The small display on top of a robotic mower looks out through a 24 by 50 mm opening in a flat plastic deck, 2.8 mm thick. We need the clear piece that closes this opening, flush with the deck, against rain, hose water, sun and wiping with a gritty hand. Counting from the opening's middle along its short side, the cut-out for the stop button begins 26.6 mm behind and those for the keys 26.6 mm ahead. Volume is 60,000 a year.

A flat pane needs no mould. I cut it with a steel-rule die from polycarbonate sheet that comes with a hard coat, so it withstands knocks and the coat takes the wiping. Glass would scratch less but can break on a machine that gets dropped and bumped.

The pane is 35 by 68 mm with 3 mm corners. Round the 24 by 50 mm opening that gives a bonding strip 5.5 mm wide along the sides and 9 mm at the ends, about 1,170 mm² in all, and it still stays 9.1 mm from the neighbouring cut-outs. It is 1.5 mm thick: sunk flush into the 2.8 mm deck, it leaves 1.3 mm of plastic under the strip to bond to. There are no holes, so the adhesive joint is the only path for water.

The part in FreeCAD (millimetres):

```python
"""Display window. x runs forward, along the opening's short side; the opening's middle lies at DISPLAY, not at the origin,
and the pane's underside lies on z = 0."""

import FreeCAD as App
import Part
from FreeCAD import Vector

WINDOW_T = 1.5
DISPLAY = (245, 83)
DISPLAY_SIZE = (28, 54)


def around(centre, size, height, radius):
    corner = Vector(centre[0] - size[0] / 2, centre[1] - size[1] / 2, 0)
    box = Part.makeBox(size[0], size[1], height, corner)
    upright = [e for e in box.Edges if e.BoundBox.ZLength > height / 2]
    return box.makeFillet(radius, upright)


window = around(DISPLAY, (DISPLAY_SIZE[0] + 7, DISPLAY_SIZE[1] + 14), WINDOW_T, 3)

result = window
Part.show(result)
```
